- The box of a bench drawer for 20 kg of hand tools, at least 90 mm deep inside.
- It hangs between two ball slides on walls 447 mm apart. Each slide needs 12.7 to 13.2 mm of room after painting.
- From the tray's front wall and underside, the slides' fixings for 4 mm rivets are 40 and 320 mm back and 36.8 mm up.
- A drawer front laps the front wall from 87 mm up, and reaches 20 mm under the bottom, with two 4.3 mm pinning holes 12 mm back and 150 mm to each side of the middle.
- Room: 107 mm of height, 430 mm of depth.
- The bottom may sag up to 10 mm before it fouls the front below.
- Nine per bench and 300 benches a year make 2,700; every 0.1 kg counts nine times. Hands reach over the rim.

Weight counts nine times here, so the tray is folded from one blank of 0.8 mm DC01 steel. At 1.2 mm each would be 1.1 kg heavier.

It is 420.8 mm wide, leaving 13.1 mm a side, or about 12.9 mm after powder. It is 405 mm deep and 103 mm high, 102 mm inside.

Sides and back end in an 8 mm hem folded outward, which stiffens the thin rim and gives the hand a round edge. The front wall stays plain, because the drawer front laps it. The sides' ends turn in by 15 mm behind the front and rear walls and are spot welded there, so the corners need no extra pieces.

Four 4.3 mm holes in the sides take the slides' rivets, and two in the bottom pin the front for welding. Laser and press brake make it; the finish is red powder.

CAD program (OpenSCAD, mm):

```openscad
// Drawer tray. Sides and back end in a hem, the corners are lapped and spot welded, and the front wall laps the drawer front.
//
// The origin is the middle of the underside; the front wall's outer face lies at y = -202.5.

$fn = 96;

T = 1.2; // body, fronts and door
THIN = 0.8; // drawer trays, shelf and back
FLANGE = 20; // usual flange
FRONT_W = 464;
GAP = 3;
FRONT_D = 23; // from the face to the back of the finger recess
BAY = FRONT_W + GAP;
RAIL_D = 28; // from the drawer front's face to the front ends of the slides
CLEAR_W = BAY - FLANGE; // between the faces that carry a pair of slides
SLIDE_DEEP = 12.7;
INNER_HOLES = [35, 175, 315];
SLIDE_Z = 45;
SLIDE_ROOM = 0.4; // a side: the powder takes 0.16, and a slide floats by 0.5
RIVET_HOLE = 4.3;
TRAY_W = CLEAR_W - 2 * (SLIDE_DEEP + SLIDE_ROOM);
TRAY_D = 405;
TRAY_H = 103;
HEM = 8;
TRAY_LIFT = 7; // over the front's lower edge, so that a loaded bottom sags clear of what is under it
CORNER_LAP = 15; // the sides' ends fold in behind the front and rear walls
LAP_GAP = 0.1;
JIG_X = 150; // two holes through lap and tray pin the front for welding
JIG_BACK = 12;

wall = TRAY_H - HEM;
relief = 2.5 * THIN;
side = TRAY_W / 2;
end = TRAY_D / 2 - THIN - LAP_GAP;
eps = 0.01;

// Points of an arc about c, from angle a to angle b.
function arc(c, r, a, b) =
    let (n = ceil($fn * abs(b - a) / 360))
    [for (i = [0:n]) let (v = a + (b - a) * i / n) c + r * [cos(v), sin(v)]];

// Section of a folded channel that lies on its web, with flanges of these heights.
module channel(width, left, right, t) {
    w = width / 2;
    polygon(concat(
        [[-w, left]],
        arc([-w + 2 * t, 2 * t], 2 * t, 180, 270),
        arc([w - 2 * t, 2 * t], 2 * t, 270, 360),
        [[w, right], [w - t, right]],
        arc([w - 2 * t, 2 * t], t, 360, 270),
        arc([-w + 2 * t, 2 * t], t, 270, 180),
        [[-w + t, left]]
    ));
}

// Section of a hem that stands on the origin, folded over a gap of one thickness.
module hem(t) {
    bend = HEM - 1.5 * t;
    polygon(concat(
        [[-1.5 * t, 0]],
        arc([0, bend], 1.5 * t, 180, 0),
        [[1.5 * t, 0], [0.5 * t, 0]],
        arc([0, bend], 0.5 * t, 0, 180),
        [[-0.5 * t, 0]]
    ));
}

// the walls stop short of the corners: room for the laps' bends
module sides() {
    rotate([90, 0, 0])
        linear_extrude(2 * (end - relief), center = true) {
            channel(TRAY_W, wall + eps, wall + eps, THIN);
            for (m = [0, 1])
                mirror([m, 0])
                    translate([side + THIN / 2, wall])
                        hem(THIN);
        }
}

module ends() {
    rotate([90, 0, 90])
        linear_extrude(2 * (side - relief), center = true) {
            channel(TRAY_D, TRAY_H, wall + eps, THIN);
            translate([(TRAY_D + THIN) / 2, wall])
                hem(THIN);
        }
}

module laps() {
    translate([side, 0, 2 * relief])
        rotate(90)
            linear_extrude(wall - 3 * relief)
                channel(2 * end, CORNER_LAP, CORNER_LAP, THIN);
}

module jig_holes() {
    for (s = [-1, 1])
        translate([s * JIG_X, JIG_BACK - TRAY_D / 2, 0])
            cylinder(h = 4 * THIN, d = RIVET_HOLE, center = true);
}

module slide_holes() {
    for (i = [0:2:len(INNER_HOLES) - 1])
        translate([0, RAIL_D - FRONT_D + INNER_HOLES[i] - TRAY_D / 2, SLIDE_Z - TRAY_LIFT - T])
            rotate([0, 90, 0])
                cylinder(h = 2 * TRAY_W, d = RIVET_HOLE, center = true);
}

difference() {
    union() {
        sides();
        ends();
        laps();
        mirror([1, 0, 0]) laps();
    }
    jig_holes();
    slide_holes();
}
```
